When a contactor in our transfer switch opens, an arc is drawn at each fixed contact. I want a part beside each silver tip that pulls the arc away and cools it. There are 16 in a box, so 48,000 a year.

Measure from the centre of the tip's seat on the copper contact: y toward the terminal, z up from the copper. The tip is 5 mm across and 1 mm high, brazed on; the contact is silvered afterwards. The copper is 7 mm wide at the tip, growing to 8 mm at y = 7.3. A screw head 1.8 mm high begins at y = 8.7. The chamber is 10 mm wide. A plastic screen stands at y = 9 from z = 2.5 up, under a lid at z = 12.5.

The moving bridge ends at y = 3. Its underside rises from z = 2 closed to z = 5.5 open, and it is 1.5 mm thick. The open tips are 3.5 mm apart. Each pole breaks 25 A normally.

Steel draws an arc toward itself magnetically and soaks up its heat, so this is a small L of 1 mm DC01, blanked and bent in a press. At 48,000 a year the press tool pays. It is brazed to the copper like the tip, and silvered with the contact.

The foot starts 0.8 mm from the tip and lies level with its top. Before the bend it has 2.7 × 6.6 = 18 mm² of flat for the braze. The inner bend radius is 1 mm, equal to the sheet.

The upright's near face is at y = 7, which is 4 mm from the end of the bridge. The plate is live with the fixed contact, so a gap under 3.5 mm would shorten the break between the open tips. Its back clears the screw head by 0.7 mm and the screen by 1 mm.

It stands 9 mm high, 2 mm past the top of the open bridge, so it faces the arc through the whole stroke. The 6.6 mm width leaves 1.7 mm to each chamber wall.

The model, in CadQuery:

```python
"""Arc plate."""

import cadquery as cq

SHEET = 1
CHAMBER_L = 34
TIP_D = 5
TIP_Y = 8.7
BRIDGE_W = 6.6


def folded(start, corner, top, t):
    """Section of a bent sheet, from the corners of its middle line."""
    inner, outer = t, 2 * t
    x_in, x_out = corner[0] - t / 2, corner[0] + t / 2
    y_in, y_out = corner[1] + t / 2, corner[1] - t / 2
    return (
        cq.Workplane("YZ")
        .moveTo(start[0], y_out)
        .lineTo(x_out - outer, y_out)
        .tangentArcPoint((x_out, y_out + outer), relative=False)
        .lineTo(x_out, top[1])
        .lineTo(x_in, top[1])
        .lineTo(x_in, y_in + inner)
        .tangentArcPoint((x_in - inner, y_in), relative=False)
        .lineTo(start[0], y_in)
        .close()
    )


back = CHAMBER_L / 2 - TIP_Y - 0.8
plate = folded(
    (TIP_D / 2 + 0.8, SHEET / 2), (back, SHEET / 2), (back, 9), SHEET
).extrude(BRIDGE_W / 2, both=True)

result = plate
```
